Seat and back of a shower chair, 20,000 a year; we can afford one large tool. Datum: middle of the front cross tube's axis, y rearward, z up, in mm.

It rests on 19 mm tubes: the front cross tube, another at y 249, z 7, and a hoop lying on both. The hoop's front bar is at y −74, its sides at x ±170, its bends 40 in radius. From y 283 its ends rise 282 (300 along the tube), leaning 14° back and 15° inward. Four tabs with 6.6 holes, reached from below, face 35° forward of upright at x ±118: y −55, z 19 and y 256, z 27. The legs leave 463 between them.

Loads: 1,080 N seated or near the front edge; 540 N down at either side of the seat, x ±195, where a hand pushes up; 300 N rearward on the back. It must drain soapy water at 40 °C, have openings under the sitter below 8 across, show no fixings on top and offer a carrying grip.

One large tool means seat and back in one piece: injection-moulded polypropylene, which stands soap, with a 4 mm wall. The mould opens along the tabs' own direction, 35° forward of upright. That clears both seat and back, and lets the bosses, ribs, slots and grip draw without slides.

The rim is rolled over, 24 mm deep, to stiffen the edge. Twin ribs 10 mm apart cradle the hoop's sides and its rising ends, a single rib follows its front, and a braced rib stands on each cross tube. Ribs are 2 mm at the tip, so that they stay thinner than the wall and leave little sink.

Four 9.6 mm bosses with 3.8 mm pilots take 4.8 mm thread-forming screws from below and end blind under the sitting face. Twelve slots drain the dish. They are 8.5 mm wide but slanted, which leaves 7.0 mm between sharp edges. The 1 mm rounding opens the throat to about 8.3 mm in the front pair, which misses the limit of 8. Before the tool is made, the slots must be narrowed to 7.5 mm, which keeps every throat to about 7.3 mm or less; the model below still has them at 8.5 mm. The grip is about 171 x 25 mm clear.

The model, in build123d:

```python
"""Shell. Its origin lies at the bottom of the dish, 137 behind and 18 above the middle of the front cross tube's axis.

The frame's places, and SHELL_AT, count from the floor under the middle of the chair.
"""

import functools
import math
from build123d import *

SIDE_X = 242.5  # middle of the chair to each side frame
ARM_LENGTH = 260  # corner to corner
LEG_LENGTH = 567  # corner to the leg's end
SPLAY = 12.5
BUTTON_END = 40  # button to the leg's end
RAIL_D = 19  # side rails, cross tubes and seat hoop
RAIL_FRONT_Z, RAIL_REAR_Z = 419, 464  # where a side rail meets the front and the rear leg
FRONT_CROSS_Z = 444  # between the front legs
REAR_CROSS_Y = 72  # between the side rails
HOOP_X = 170
HOOP_FRONT, HOOP_REAR = -74, 283  # its corners, from the front cross tube
HOOP_RISE, HOOP_TOE = 75, 15  # the rear bends, and their lean toward each other
HOOP_BACK = 300  # rear corner to the end
HOOP_R = 40
TAB_T = 3
TAB_HOLE_AT = 17
HOLE_COUNT = 6
HOLE_PITCH = 25
FIRST_HOLE = 85  # from the lower end
SETTING = 2  # holes above the lowest
FOOT_D = 30
FOOT_T = 6
FOOT_R = 3
SHELL_AT = Vector(0, -40, 462)
WALL = 4
RIM_R = 13
LIP = 24  # depth of the rolled rim
PULL = 35  # the mould opens so far forward of upright
DRAFT, FINE_DRAFT = 1.5, 0.6  # on the rim; on ribs and bosses
FACE_HALF, FLANK_X = 270, 200  # the sitting face runs on past the rim, which trims it
RIDGE_HALF = 42  # the low ridge between the two hollows of the seat
SITTING_ROWS = [
    (-320, 6, -320, 9, 3, 0),
    (-235, 17, -235, 22, 3, 0),
    (-160, 15, -160, 27, 3, 1),
    (-80, 6, -80, 31, 3.5, 2),
    (0, 0, -10, 39, 3.5, 3),
    (75, 8, 50, 57, 3.5, 3),
    (142, 45, 99, 94, 3, 1),
    (177, 119, 130, 147, 2.5, 0),
    (191, 208, 149, 221, 2.2, 0),
    (208, 297, 171, 305, 2, 0),
    (236, 381, 202, 391, 2, 0),
    (272, 460, 240, 472, 2, 0),
]
OUTLINE = [(0, -193, 0), (168, -190, 6), (220, -143, 80), (228, -40, 90), (214, 108, 105),
           (193, 178, 90), (213, 255, 70), (224, 316, 90), (182, 385, 152), (0, 424, 180)]
OUTLINE_LEVEL, PAD_LEVELS = 100, (-80, 260)
THROUGH = 100  # openings are cut along the pull, so far each way
HANDLE_AT, HANDLE_LEAN = (0, 222, 345), 19
HANDLE_ARC, HANDLE_W = [(-70, -9), (0, 0), (70, -9)], 31
SLOT_ARC, SLOT_W = [(-23, 0.3), (0, -0.3), (23, 0.3)], 8.5  # 11 at the rounded mouth, up to 8.3 at the throat; must become 7.5, to keep the throat under 8
INNER_SLOTS = (35.5, -4, 37, 4, 11)  # x, y of the column's middle; pitch; count; slant
OUTER_SLOTS = (108, -20, 31, 2, 8)
EDGE_R = 1
BOSS_X, BOSS_D, BOSS_REACH = 118, 9.6, 40
RIB_TIP = 2  # with the draft about 0.6 of the wall at the root, whose small radii are left out
RIB_RUN_OUT = 8  # a rib is so much longer at the wall, at each end
CHANNEL_W = 10  # between the middles of the two ribs that cradle the hoop
SEAT_CHANNEL, BACK_CHANNEL = (-25, 195), (105, 282)  # along the hoop, from the front cross tube and from the rear corner
SEAT_RIBS_X = (-71.5, -5, 5, 71.5)  # between the slots, from one cross tube to the other
BEARER_HALF = 100  # a rib stands along each cross tube
BRACES_X, BRACE_W = (-86, -57, -28, 28, 57, 86), 10  # hold that rib upright
SEAT_RIB = [(-120, 447), (-40, 440), (20, 445)]  # y, z of their edges between the cross tubes
PILOT_D = 3.8
SIN, COS = math.sin(math.radians(SPLAY)), math.cos(math.radians(SPLAY))
HOLES = [FIRST_HOLE + k * HOLE_PITCH for k in range(HOLE_COUNT)]
BUTTON_AT = HOLES[SETTING]
LEG_REACH = LEG_LENGTH - BUTTON_END + BUTTON_AT  # corner to the extension's lower end
FOOT_Z = FOOT_R + (FOOT_T - FOOT_R) * COS + (FOOT_D / 2 - FOOT_R) * SIN
FOOT_Y = ARM_LENGTH / 2 + LEG_REACH * SIN
SPREAD = FOOT_Y + FOOT_Z * SIN / COS  # where a leg's axis meets the floor
RAIL_FRONT, FRONT_CROSS = (Vector(0, z * SIN / COS - SPREAD, z) for z in (RAIL_FRONT_Z, FRONT_CROSS_Z))
RAIL_REAR = Vector(0, SPREAD - RAIL_REAR_Z * SIN / COS, RAIL_REAR_Z)
RAIL = RAIL_REAR - RAIL_FRONT
REAR_CROSS = RAIL_FRONT + RAIL * ((REAR_CROSS_Y - RAIL_FRONT.Y) / RAIL.Y)
HOOP_SLOPE = math.degrees(math.atan2(REAR_CROSS.Z - FRONT_CROSS.Z, REAR_CROSS.Y - FRONT_CROSS.Y))
HOOP = Pos(FRONT_CROSS) * Rot(HOOP_SLOPE, 0, 0) * Pos(0, 0, RAIL_D)
RISERS = [Pos(side * HOOP_X, HOOP_REAR) * Rot(0, -side * HOOP_TOE, 0) * Rot(HOOP_RISE - 90, 0, 0) for side in (-1, 1)]  # the hoop's rear corners, z toward its ends
TAPER = math.tan(math.radians(FINE_DRAFT))
MOULD = Plane.XY.rotated((PULL, 0, 0))
ON_BASE = (Align.CENTER, Align.CENTER, Align.MIN)


def sitting_point(x, y, z, flank_y, flank_z, flatness, ridge):
    rise = abs(x / FLANK_X) ** flatness
    return x, y + (flank_y - y) * rise, z + (flank_z - z) * rise + ridge * math.exp(-(x / RIDGE_HALF) ** 2)


@functools.cache
def sitting_face(depth=0):
    """The sitting face carried on past the rim, or the face that lies so deep behind it."""
    if depth:
        face, steps = sitting_face(), [k / 22 for k in range(23)]
        profiles = [[face.position_at(u, k / 18) + face.normal_at(u, k / 18) * depth for u in steps] for k in range(19)]
    else:
        profiles = [[sitting_point(x, *row) for row in SITTING_ROWS] for x in range(-FACE_HALF, FACE_HALF + 1, 30)]
    return Shell.make_loft([Wire([Edge.make_spline(points, parameters=list(range(len(points))))]) for points in profiles]).face()


def behind(depth):
    """All that lies behind the sitting face from that depth on."""
    return Solid.extrude(sitting_face(depth), MOULD.z_dir * -5 * THROUGH)


def outline(level, inset):
    """The shell's outline at a level along the pull, with its draft."""
    inset += (level - OUTLINE_LEVEL) * math.tan(math.radians(DRAFT))
    both = OUTLINE + [(-x, y, -heading) for x, y, heading in OUTLINE[-2::-1]]
    knots = [(Vector(x, y) + Vector(0, inset).rotate(Axis.Z, heading), Vector(1, 0).rotate(Axis.Z, heading)) for x, y, heading in both]
    return MOULD.offset(level) * Wire([Edge.make_spline([start, end], [leaving, arriving]) for (start, leaving), (end, arriving) in zip(knots, knots[1:])])


@functools.cache
def pad(depth):
    """The shell's outer form, filled in from behind, with so much taken off all over."""
    with BuildPart() as body:
        add(Solid.make_loft([outline(level, depth) for level in PAD_LEVELS], ruled=True))
        add(behind(depth), mode=Mode.INTERSECT)
        fillet(max(body.faces(), key=lambda f: f.normal_at().dot(MOULD.z_dir)).edges(), RIM_R - depth)
    return body.part


def on_face(point, depth=WALL / 2):
    """Where the pull through a point lies so deep behind the sitting face, and the normal there."""
    return sitting_face(depth).find_intersection_points(Axis(point, MOULD.z_dir))[0]


def rib(edge):
    """A drafted rib that rises along the pull from its free edge into the wall."""
    steps, sections = math.ceil(edge.length / RIB_RUN_OUT), []
    for t in [k / steps for k in range(steps + 1)]:
        tip, along = edge @ t - SHELL_AT, edge % t
        root, _ = on_face(tip + along * RIB_RUN_OUT * (2 * t - 1))
        across = along.cross(MOULD.z_dir).normalized()
        wide, narrow = across * (RIB_TIP / 2 + (root - tip).dot(MOULD.z_dir) * TAPER), across * RIB_TIP / 2
        sections.append(Wire.make_polygon([root - wide, root + wide, tip + narrow, tip - narrow]))
    return Solid.make_loft(sections)


def boss(place):
    """A drafted screw boss from a seat tab up into the wall."""
    top, normal = on_face(place.position)
    with BuildPart() as post:
        with Locations(place):
            Cone(BOSS_D / 2, BOSS_D / 2 + BOSS_REACH * TAPER, BOSS_REACH, align=ON_BASE)
        split(bisect_by=Plane(top - normal * (WALL / 4), z_dir=normal))
    return post.part


def hoop_bar(d):
    """A round bar bent like the seat hoop."""
    left, right = ([(place * Pos(0, 0, HOOP_BACK)).position, place.position, (place.position.X, HOOP_FRONT)] for place in RISERS)
    with BuildPart() as bar:
        with BuildLine() as path:
            FilletPolyline(*left, *right[::-1], radius=HOOP_R)
        with BuildSketch(Plane(RISERS[0]).offset(HOOP_BACK)):
            Circle(d / 2)
        sweep(path=path.line)
    return bar.part


def supports():
    """Ribs that bear along the hoop and the cross tubes, ribs that span between these tubes, and a screw boss on each tab."""
    tabs = [Pos(-SHELL_AT) * place * Pos(0, 0, TAB_T) for place in TABS]
    to_crown = Pos(Vector(0, 0, RAIL_D / 2) - MOULD.z_dir * RIB_TIP)
    front, rear = (to_crown.position + tube for tube in (FRONT_CROSS, REAR_CROSS))
    bow = [(-HOOP_X, SEAT_CHANNEL[0]), (-HOOP_X, HOOP_FRONT), (HOOP_X, HOOP_FRONT), (HOOP_X, SEAT_CHANNEL[0])]
    edges = [to_crown * HOOP * Wire(FilletPolyline(*bow, radius=HOOP_R).edges())]
    for side in (-CHANNEL_W / 2, CHANNEL_W / 2):
        edges += [HOOP * Edge.make_line(*[(x + side, y) for y in SEAT_CHANNEL]) for x in (-HOOP_X, HOOP_X)]
        edges += [HOOP * place * Edge.make_line(*[(side, 0, z) for z in BACK_CHANNEL]) for place in RISERS]
    for crown in (front, rear):
        edges += [Pos(crown) * Edge.make_line((-BEARER_HALF, 0), (BEARER_HALF, 0))]
        edges += [Pos(crown) * Edge.make_line((x, -BRACE_W / 2), (x, BRACE_W / 2)) for x in BRACES_X]
    edges += [Pos(x, 0) * Edge.make_spline([front, *[(0, y, z) for y, z in SEAT_RIB], rear]) for x in SEAT_RIBS_X]
    ribs, hoop = [rib(edge) for edge in edges], Pos(-SHELL_AT) * HOOP * hoop_bar(RAIL_D)
    with BuildPart() as under:
        add(ribs)
        add(hoop, mode=Mode.SUBTRACT)
        with Locations(FRONT_CROSS - SHELL_AT, REAR_CROSS - SHELL_AT):
            Cylinder(RAIL_D / 2, 2 * SIDE_X, rotation=(0, 90, 0), mode=Mode.SUBTRACT)
        add([boss(tab) for tab in tabs])
        with Locations(*tabs):
            Cone(PILOT_D / 2, PILOT_D / 2 - BOSS_REACH * TAPER, BOSS_REACH, align=ON_BASE, mode=Mode.SUBTRACT)
    return under.part


TABS = [Pos(tube) * MOULD.location * Pos(x, TAB_HOLE_AT, level)
        for tube, level in (((HOOP * Pos(0, HOOP_FRONT)).position, -RAIL_D / 2 - TAB_T), (REAR_CROSS, RAIL_D / 2)) for x in (-BOSS_X, BOSS_X)]

under = supports()
with BuildSketch(Plane(MOULD.z_dir * -THROUGH)) as slots:
    for x, y, pitch, count, slant in (INNER_SLOTS, OUTER_SLOTS):
        with Locations((x, y)), GridLocations(0, pitch, 1, count):
            SlotArc(Edge.make_three_point_arc(*SLOT_ARC), SLOT_W, rotation=-slant)
    mirror(about=Plane.YZ)
with BuildSketch(Plane(Location(Vector(HANDLE_AT) - MOULD.z_dir * THROUGH, (90 - HANDLE_LEAN, 0, 0)))) as handle:
    SlotArc(Edge.make_three_point_arc(*HANDLE_ARC), HANDLE_W)
with BuildPart() as shell:
    add(pad(0))
    add(behind(LIP), mode=Mode.SUBTRACT)
    add(pad(WALL), mode=Mode.SUBTRACT)
    extrude(slots.sketch, 2 * THROUGH, dir=MOULD.z_dir, mode=Mode.SUBTRACT)
    extrude(handle.sketch, 2 * THROUGH, dir=MOULD.z_dir, mode=Mode.SUBTRACT)
    fillet([edge for face in shell.faces().sort_by(SortBy.AREA)[-2:] for wire in face.inner_wires() for edge in wire.edges()], EDGE_R)
    add(under)

result = shell.part
```
